- Closes a drone's battery cage and keeps the 9.5 kg battery on its plug, even if the aircraft tips on its side (93 N). Opened by hand, without tools, at every battery change.
- Datum: hinge pin at the foot, on the centreline. The door's inner face lies 2.3 mm in front of the pin.
- Hinges: two, at ±48 mm; 3 mm rivets 11.3 mm above the pin, ±12 mm from each hinge's middle. The door must swing 180°.
- Cage: 182 mm wide, top at 266.2 mm. Its floor ends 3.8 mm behind the pin, with its underside 3.8 mm below it. Rivet heads on its sides begin 17.9 mm behind the door's inner face.
- Latches: two on the cage's top at ±40 mm, pivots at 274.2 mm. Their hooks, 24 mm wide, drop over an edge from above, down to 280.2 mm, and must pull above the pivots. Each has a rubber lining, 14 mm high, that presses on the door's face from 266.2 mm up.
- Two foam pads, 96 x 22 mm, are bonded inside at 36.2 and 241.2 mm and press on the battery.
- Rain and dust; 240 a year.

The latches settle the top edge. A hook that pulls above its pivot keeps itself shut, so two tabs, 40 mm wide, rise to 278.2 mm. That is 4 mm above the pivots and 2 mm short of the hooks' roofs. But the linings would press on a plain tab's whole height, from 266.2 to 278.2 mm. The hooks would then pull at 272.2 mm, 2 mm below the pivots, and could work open by about 2°. So each tab has a window behind its lining, 26 mm wide, from 265.2 mm up to the pivots' height. The lining presses only on the 4 mm bar above it, and the hook pulls at 276.2 mm, 2 mm above its pivot.

The windows cost the tabs some strength, but leave enough. Even if the hooks alone held the battery's 93 N, each would bend its bar with 46.5 x 26 / 8 = 151 N mm, and the sheet beside the window, 7 mm on each side, with 46.5 x 11 = 512 N mm. That makes about 100 MPa in both, and 5052-H32 yields at about 190 MPa.

The pads push on the door between hinges and latches, so a flat sheet would bow. Both sides are therefore bent back into 12 mm flanges. They stand 185 mm apart inside, 1.5 mm clear of the cage on each side, and end before its rivet heads.

The sheet starts 3.8 mm above the hinge pin, so that the door can swing right down and hang free. Vents are cut through the face. The lowest begin 78 mm up, well above the lower pad, which ends at 47.2 mm. Two more at ±42 mm, from 29 to 55 mm, would have 18 mm of their 26 mm covered by that pad; without them it bonds over its whole face.

It is 5052, 1.5 mm thick, which bends well and needs only anodising against the rain. The laser cuts outline, tabs, windows, vents and rivet holes in one go, and two bends finish it.

The model, in CadQuery:

```python
"""Cage door. Lies flat, outside up: y runs up the door from the hinge pin, and z = 0 is its inner face, 2.3 mm in front of the pin. Its sides are flanged round the cage, and two tabs rise past the latches' pivots."""

import cadquery as cq

SHEET_T = 1.5
CAGE_Z0 = 420
CAGE_Z1 = 690
RIVET_HOLE = 3.1
DOOR_HINGE_Y = 48
KNUCKLE_D = 4.6
LEAF_HOLE = (11.3, 12)
DOOR_W, DOOR_FLANGE = 188, 12
DOOR_LATCH_Y = 40
DOOR_LATCH_RISE = 8
DOOR_LATCH_W = 24
DOOR_TAB, DOOR_TAB_W = 4, 40
WINDOW_PLAY = 1  # beside and below a latch's lining
KNUCKLE_Z = CAGE_Z0 + SHEET_T + KNUCKLE_D / 2
DOOR_SETBACK = KNUCKLE_D / 2 + SHEET_T  # door and floor end so far from the pin that the open door hangs free

LEAF_Y = [s * DOOR_HINGE_Y + t * LEAF_HOLE[1] for s in (-1, 1) for t in (-1, 1)]

high = CAGE_Z1 - KNUCKLE_Z
base = cq.Workplane(origin=(0, DOOR_SETBACK, SHEET_T - DOOR_FLANGE))
inside = (
    base.box(DOOR_W - 2 * SHEET_T, high - DOOR_SETBACK, DOOR_FLANGE - SHEET_T, centered=(True, False, False))
    .edges("|Y and >Z")
    .fillet(SHEET_T)
)
door = (
    base.box(DOOR_W, high - DOOR_SETBACK, DOOR_FLANGE, centered=(True, False, False))
    .edges("|Y and >Z")
    .fillet(2 * SHEET_T)
    .cut(inside)
)

tabs = (
    cq.Workplane(origin=(0, high, 0))
    .rarray(2 * DOOR_LATCH_Y, 1, 2, 1)
    .rect(DOOR_TAB_W, 2 * (DOOR_LATCH_RISE + DOOR_TAB))
    .extrude(SHEET_T)
    .edges("|Z")
    .fillet(1.5)
)
door = door.union(tabs)

rivet_holes = cq.Workplane().pushPoints([(y, LEAF_HOLE[0]) for y in LEAF_Y]).circle(RIVET_HOLE / 2).extrude(SHEET_T)
door = door.cut(rivet_holes)

for y, pitch, count, length, width, turn in ((186, 30, 4, 20, 14, 90), (148, 56, 2, 34, 10, 0), (104, 84, 2, 52, 10, 90), (112, 1, 1, 44, 10, 0)):
    vents = cq.Workplane(origin=(0, y, 0)).rarray(pitch, 1, count, 1).slot2D(length, width, turn).extrude(SHEET_T)
    door = door.cut(vents)

# the linings press only above the pivots
windows = (
    cq.Workplane(origin=(0, high + DOOR_LATCH_RISE - (DOOR_LATCH_RISE + WINDOW_PLAY) / 2, 0))
    .rarray(2 * DOOR_LATCH_Y, 1, 2, 1)
    .rect(DOOR_LATCH_W + 2 * WINDOW_PLAY, DOOR_LATCH_RISE + WINDOW_PLAY)
    .extrude(SHEET_T)
    .edges("|Z")
    .fillet(1)
)
door = door.cut(windows)

result = door
```
